Two 4 mm body skins meet on each flank of a mobile robot, and something must hold both edges in line behind the joint. Use y rearward from the drive axle, z up from the floor.

The seam is an arc: y 213 at z 44 and z 380, bulging to y 251 at z 212. The side skin lies ahead of it and takes M5 countersunk screws at y 198, z 64 and 361. The rear skin lies behind, with the same screws at y 237, z 64 and 361. The skins' inner faces stand 6.5 mm outside the edge of a bulkhead, which is 5 thick, from y 200 to 205 and z 84 to 340. Keep 1.5 mm of that for shims. The top frame's underside is at z 370. People lean on the skins: allow 300 N at the seam. 1,200 a year, indoors.

A flat strip does this: 5 mm S235, laser-cut and welded to the bulkhead's edge. That thickness fills what the shims leave and gives an M5 screw six turns of thread.

It runs from y 188 to 258, so it reaches 7 mm past the seam where the arc bulges most, and from z 52 to 369, just under the top frame. The free edge stands 53 mm behind the bulkhead. With 300 N there, spread over 106 mm, it sees 300 × 53 × 6 / (106 × 25) = 36 MPa.

Welding can pull a long strip, so the four holes are drilled and tapped in a jig afterwards. The plate has no handed feature and serves both flanks. Its corners are rounded by 4 mm.

The part in FreeCAD (millimetres):

```python
"""Rear seam plate."""

import FreeCAD as App
import Part
from FreeCAD import Vector

HEIGHT = 383
SIDE_SCREWS = [(-166, 361), (198, 361), (-166, 64), (198, 64)]
REAR_SCREWS = [(237, 361), (237, 64)]
TOP_T = 5
PLATE = 5
RING_T = 8
RING_Z = HEIGHT - TOP_T - RING_T


def seam_plate(corners, screws, t=PLATE, hole=5):
    """Backs a seam between two skins; x runs to the rear, y up."""
    points = [Vector(x, y, 0) for x, y in corners]
    profile = Part.Face(Part.makePolygon(points + points[:1]))
    plate = profile.extrude(Vector(0, 0, t))
    uprights = [e for e in plate.Edges if e.BoundBox.ZLength > t / 2]
    plate = plate.makeFillet(4, uprights)
    holes = [Part.makeCylinder(hole / 2, t + 2, Vector(x, y, -1)) for x, y in screws]
    return plate.cut(holes)


SEAM_REAR = (188, 258)
SEAM_LOW = 52
SEAM_TOP = RING_Z - 1


def rear_seam():
    front, rear = SEAM_REAR
    return [(front, SEAM_LOW), (rear, SEAM_LOW), (rear, SEAM_TOP), (front, SEAM_TOP)], [*REAR_SCREWS, *SIDE_SCREWS[1::2]]


result = seam_plate(*rear_seam())
Part.show(result)
```
